This conductor joins two clamped chip stacks to one busbar and carries 555 A rms. Take the centre of the heat sink face as datum, z up, in mm.

The stacks stand at y +17.5 and −17.5. In each, a 28 mm ceramic disc ends at z 9 and the conductor lies on it. A 27 mm molybdenum disc presses on top with 8,500 N. Insulating posts, 6.6 across, stand on a 26 mm square round each stack.

The busbar face is at z 30, with an M8 screw at y −60. Between stack and busbar the case is 21 wide inside, and its front wall starts at y −44.6. The conductor leaves over that wall through a bed 19.4 wide. Two case pegs at y −50, each 2 wide with tips 15.4 apart, must hold it against busbar push and pull.

Expect 120 °C at the stacks. Quantity: 20,000 a year.

The current calls for copper, and the volume for a progressive die, so this is one 2 mm strip with two bends, nickel plated.

Both stacks need a contact at the same level, so one flat piece forms both feet. Each foot is 27 mm across, the size of the disc that presses on it, which gives 8,500/573 = 15 MPa. It also clears the posts.

The strip is 19 mm wide, the most the bed takes with 0.2 mm play each side: 38 mm², or 14.6 A/mm². Nicks 2 mm deep fit round the case pegs and leave 30 mm², or 18.5 A/mm². I accept that over a few millimetres next to the busbar.

The riser stands at y −41, 2.6 mm clear of the wall. Inside bend radii equal the thickness. A 10 mm hole gives the M8 screw 1 mm of play all round.

CAD program (build123d, mm):

```python
"""Common terminal. It lies flat under the thyristor's anode and the diode's cathode."""

from build123d import *

BASE_T = 7
STACK_Y, NOSE_Y = 17.5, -60
TONGUE_TOP = 30
STRAP_T = 2
BOLT_D = 10
TONGUE_W, TONGUE_TIP, TONGUE_R = 19, 9, 0.5
NICK_Y, NICK_W, NICK_DEPTH = 10, 2.4, 2
TONGUE_HEEL, RISER_Y = 14, -41
FOOT_D, FOOT_BLEND, BEND_R = 27, 2, 2
PLAY = 0.2
CERAMIC_T = 2
LOW_FOOT = BASE_T + CERAMIC_T
TONGUE_Z = TONGUE_TOP - STRAP_T
THYRISTOR, DIODE = Pos(0, -STACK_Y), Pos(0, STACK_Y) * Rot(Z=180)
STACKS = [THYRISTOR, DIODE]
FROM_Y = (Align.CENTER, Align.MIN)


def level(z):
    return Plane.XY.offset(z)


def common_feet_plan():
    """The two feet, in one plane."""
    with BuildSketch() as plan:
        with Locations(*STACKS):
            Circle(FOOT_D / 2)
        with Locations((0, STACK_Y)):
            Rectangle(TONGUE_W, 2 * STACK_Y + FOOT_D / 2 + PLAY, align=(Align.CENTER, Align.MAX))
        fillet([v for v in plan.vertices() if abs(v.X) < TONGUE_W / 2 + PLAY and v.Y > -STACK_Y - FOOT_D / 2], FOOT_BLEND)
    return plan.sketch


def tongue_plan():
    """Busbar pad, with its heel toward +y."""
    with BuildSketch() as plan:
        with Locations((0, -TONGUE_TIP)):
            Rectangle(TONGUE_W, TONGUE_TIP + TONGUE_HEEL, align=FROM_Y)
        fillet(plan.vertices().group_by(Axis.Y)[0], TONGUE_R)
        with Locations((-TONGUE_W / 2, NICK_Y), (TONGUE_W / 2, NICK_Y)):
            SlotOverall(2 * NICK_DEPTH, NICK_W, mode=Mode.SUBTRACT)
    return plan.sketch


low, top = LOW_FOOT + STRAP_T / 2, TONGUE_Z + STRAP_T / 2
with BuildPart() as strap:
    with BuildLine(Plane.YZ):
        FilletPolyline((NOSE_Y + TONGUE_HEEL, top), (RISER_Y, top), (RISER_Y, low), (-STACK_Y, low), radius=BEND_R + STRAP_T / 2)
    with BuildSketch(Plane.XZ.offset(-NOSE_Y - TONGUE_HEEL)):
        with Locations((0, top)):
            Rectangle(TONGUE_W, STRAP_T)
    sweep()
    with BuildSketch(level(LOW_FOOT)):
        add(common_feet_plan())
    with BuildSketch(Location((0, NOSE_Y, TONGUE_Z))):
        add(tongue_plan())
        Circle(BOLT_D / 2, mode=Mode.SUBTRACT)
    extrude(amount=STRAP_T)

result = strap.part
```
